A servo amidships works a model glider's elevator through one long rod. Coordinates are x to port, y aft from the nose and z up, in mm.

- Front: a clamp on the servo arm, at (34, 350, 53), with a 1.5 mm cross hole. The rod should pass through it by a few millimetres for adjustment.
- Middle: a straight sleeve with a 1.7 mm bore, from y 405 to 730. It points from the clamp toward (18.5, 806, 72).
- Rear: a nylon clevis with an M1.2 × 0.25 threaded hole for a 1.2 mm rod, which screws 6 mm into it, with its pin at (18.5, 836, 72.5). The rod ends 11 mm ahead of the pin. The clevis swings in the plane x = 18.5 and must not be forced sideways.
- Stroke: 6 mm each way.
- Load: up to 18 N, push or pull, with the servo stalled.
- Outdoor use on damp grass.
- 10,000 a year.

The rod must push as well as pull, so its bare lengths decide whether it works. The clevis sets 1.2 mm wire, with an M1.2 × 0.25 thread on its last 8 mm: 6 mm to hold and 2 mm to spare, of which the clevis's 7 mm hole can take 1 mm. The program draws the thread as plain wire. Stainless spring steel keeps it straight after a knock and does not rust.

Behind the sleeve, up to 112 mm lies bare at full stroke. With a stiffness of 190 GPa, that bears 31 N if the sleeve holds the wire's slope, but 15 N if it does not. The 18 N load lies between, so this needs a test with the servo stalled. The 55 mm ahead of the sleeve is far stronger.

The sleeve points slightly inward, but the clevis works in the plane x = 18.5. One bend of about 2.4°, with a 10 mm radius, turns the wire into that plane at y 806. The bend stays some 70 mm behind the sleeve at full forward stroke, so it never enters it.

The wire is about 482 mm long, which includes 6 mm ahead of the clamp's axis for adjustment.

The part in CadQuery (millimetres):

```python
"""Elevator rod.

Its origin is its front end, which lies at (34.2, 344.0, 52.75) in the aircraft; its axes run as the aircraft's.
"""

import cadquery as cq

FIT = 0.1  # glue line, and play of an insert in its pocket
SANDWICH = 5
ARM_R, ARM_Z = 11, (2.9, 4.4)
CLAMP_ROD_Z = 2
CLAMP_Z = ARM_Z[1] + FIT
ROD_D = 1.2
ROD_BEND_R = 10
ROD_TAIL = 6
HORN_HOLES = (9, 12, 15)
CLEVIS_L = 17
CLEVIS_GRIP = 6

ELEVATOR_HORN_X = 18.5
TAIL_SEAT = SANDWICH / 2

hinge = cq.Vector(0, 836, 90)
servo = cq.Vector(27.5, 350, 64)  # the top of its case; its shaft runs along x and its arm hangs down

crank = servo + cq.Vector(CLAMP_Z + CLAMP_ROD_Z, 0, -ARM_R)
knee = cq.Vector(ELEVATOR_HORN_X, 806, 72)
eye = hinge + cq.Vector(ELEVATOR_HORN_X, 0, -TAIL_SEAT - HORN_HOLES[-1])
way, last = (knee - crank).normalized(), (eye - knee).normalized()

front = crank - way * ROD_TAIL
back = eye - last * (CLEVIS_L - CLEVIS_GRIP)
corners = [p - front for p in (front, knee, back)]

path = cq.Wire.makePolygon(corners).fillet(ROD_BEND_R)
rod = cq.Workplane(cq.Plane(origin=(0, 0, 0), normal=way)).circle(ROD_D / 2).sweep(path)

result = rod
```
